Heavy electrical units slide into a console from the rear and are screwed down only at that end. This piece holds down the far end, which no screwdriver reaches.

- The unit's sheet-metal foot is 2 mm thick and slides on the mounting surface.
- An M5 thread in that surface lies 5.2 mm beyond the foot's edge when the unit is home.
- The unit's wall rises 16 mm behind the foot's edge.
- The foot must find its way under by feel.
- Two pieces hold a 12 kg unit. If they took all its weight, each would see 59 N upward.
- Dry interior, 240 a year.

A round button needs no alignment when it is screwed down, so this is a turned piece with a 5.5 mm hole for an M5 screw. 6061 aluminium cuts quickly and is ample for 59 N.

The 10 mm neck stands 0.2 mm clear of the foot's edge and also stops the unit. Above it, the head starts 2.1 mm from the surface, 0.1 mm over the foot. It is 22 mm across, so it reaches 5.8 mm over the foot and stays well clear of the unit's wall.

The underside is flat only out to 16 mm diameter. From there it rises to 3.2 mm at the rim, which gives a foot that arrives slightly high a ramp to follow. Total height is 5 mm, and an M5 x 10 screw still has 5 mm left for the thread below.

CAD program (CadQuery, mm):

```python
"""Toe button."""

import cadquery as cq

CLEAR = {2: 2.4, 2.5: 2.9, 3: 3.4, 4: 4.5, 5: 5.5, 6: 6.6, 8: 9}
UNIT_FOOT_T = 2
TOE_D, TOE_NECK, TOE_H = 22, 10, 5  # backup supply and computer slide in from the door, under two toe buttons, and are screwed down at the back only


def turned(profile):
    """Revolves (diameter, z) points about the z axis."""
    return (
        cq.Workplane("XZ")
        .polyline([(d / 2, z) for d, z in profile])
        .close()
        .revolve(360, (0, 0, 0), (0, 1, 0))
    )


TOE_BUTTON = [(CLEAR[5], 0), (TOE_NECK, 0), (TOE_NECK, UNIT_FOOT_T + 0.1), (TOE_D - 6, UNIT_FOOT_T + 0.1), (TOE_D, UNIT_FOOT_T + 1.2), (TOE_D, TOE_H), (CLEAR[5], TOE_H)]

result = turned(TOE_BUTTON)
```
